Each drive wheel of a road robot runs on a stub axle outside the hull, and this part holds its bearings. Measure z outward from the hull's 2 mm side wall, on the axle's centre line.

Behind the wall a gearbox has a 55 mm centring recess from z -2 to -5.5, and four M6 threads on a 64 mm square. Two M5 button heads, 9.5 across and 2.8 high, stand on the wall 34 mm ahead of and behind the axle. The wall has a 55.5 mm hole. Two 20 x 47 x 14 bearings sit at z 3 to 17 and 29 to 43; they go in from the hull's side and are kept by a 47 mm circlip. A 28 x 40 x 7 lip seal runs on the hub's boss, and the hub's flange starts at z 56. The wheel's middle is at z 75 and may take 655 N, with 97 N sideways at the tyre, 165 mm below the axle. Wet, gritty roads. We need 400 a year.

Alignment matters most: gearbox, bearings and seal must share one axis. I mill the housing from 6061-T6 block, so that spigot, bearing bore, circlip groove and seal seat are cut in one set-up. The seal's 40 mm seat is smaller than the 47 mm bore, so a tool reaches it from the same side, and the step between them at z 43 locates the outer bearing.

The spigot is 5 mm long. It passes through the wall and enters the gearbox's recess by 3 mm. The base is 90 square and 28 thick, with a 60 mm nose out to z 51, which leaves 6.5 mm of wall round the outer bearing. The wheel's moment is 655 x 75 + 97 x 165 = 65 N m. About the base's edge, 77 mm from the far pair of M6 screws, that is some 420 N per screw. Their heads are sunk 6.5 mm. Two 11 mm pockets, 3.5 deep, clear the button heads on the wall.

The base's four sides stay plain: a hole there would have to be drilled from a side of its own, and nothing on this robot would go into it. The lip seal guards only the outer end: if the base lay bare on the wall, spray could creep behind it and past the spigot to the inner bearing. So I fit the base with a thin bead of neutral-cure silicone round its edge, outside screws and pockets, where the pockets leave 5.5 mm for it, and some under each M6 head. Tighten the screws while it is wet, so that the base still seats on the wall, and keep it off the spigot.

The part in CadQuery (millimetres):

```python
"""Bearing housing."""

import cadquery as cq

CLEAR = {3: 3.4, 4: 4.5, 5: 5.5, 6: 6.6, 8: 9}
BLOCK, BLOCK_T, BLOCK_R, BLOCK_NOSE, BLOCK_L = 90, 28, 6, 60, 51
SPIGOT_D, SPIGOT_L = 55, 5
BLOCK_SCREWS = [(x, y) for x in (-32, 32) for y in (-32, 32)]
BLOCK_SINK_D, BLOCK_SINK = 11, 6.5
BEARING_D = 47
BEARING_W = 14
BEARING_SEAT = BEARING_D - 0.02  # N7
BEARING_AT = 3
SPACER_L = 12
SHOULDER = BEARING_AT + 2 * BEARING_W + SPACER_L
GROOVE_D, GROOVE_W = 49.5, 1.85  # DIN 472 circlip 47
SEAL_D = 40
GEARBOX_SCREWS, GEARBOX_SINK = [(-34, 0), (34, 0)], 3.5  # they hold the gearbox to the wall before the axle goes in


def turned(profile):
    """Revolves (radius, height) about the Z axis."""
    return cq.Workplane("XZ").polyline(profile).close().revolve(360, (0, 0), (0, 1))


r, s, lead = BEARING_SEAT / 2, SEAL_D / 2, 0.5
spigot = SPIGOT_D / 2 - 0.02

# sealant round its edge and under the M6 heads keeps spray out
block = cq.Workplane("XY").box(BLOCK, BLOCK, BLOCK_T, centered=(True, True, False)).edges("|Z").fillet(BLOCK_R)
nose = turned([(0, -SPIGOT_L), (spigot - lead, -SPIGOT_L), (spigot, lead - SPIGOT_L), (spigot, 0), (BLOCK_NOSE / 2, 0),
               (BLOCK_NOSE / 2, BLOCK_L - lead), (BLOCK_NOSE / 2 - lead, BLOCK_L), (0, BLOCK_L)])
bore = turned([(0, -SPIGOT_L), (r + lead, -SPIGOT_L), (r, lead - SPIGOT_L), (r, BEARING_AT - GROOVE_W),
               (GROOVE_D / 2, BEARING_AT - GROOVE_W), (GROOVE_D / 2, BEARING_AT),
               (r, BEARING_AT), (r, SHOULDER), (s, SHOULDER), (s, BLOCK_L - lead), (s + lead, BLOCK_L), (0, BLOCK_L)])

result = (
    block.union(nose)
    .cut(bore)
    .copyWorkplane(cq.Workplane("XY", origin=(0, 0, BLOCK_T)))
    .pushPoints(BLOCK_SCREWS)
    .cboreHole(CLEAR[6], BLOCK_SINK_D, BLOCK_SINK, BLOCK_T)
    .copyWorkplane(cq.Workplane("XY"))
    .pushPoints(GEARBOX_SCREWS)
    .circle(BLOCK_SINK_D / 2)
    .cutBlind(GEARBOX_SINK)
)
```
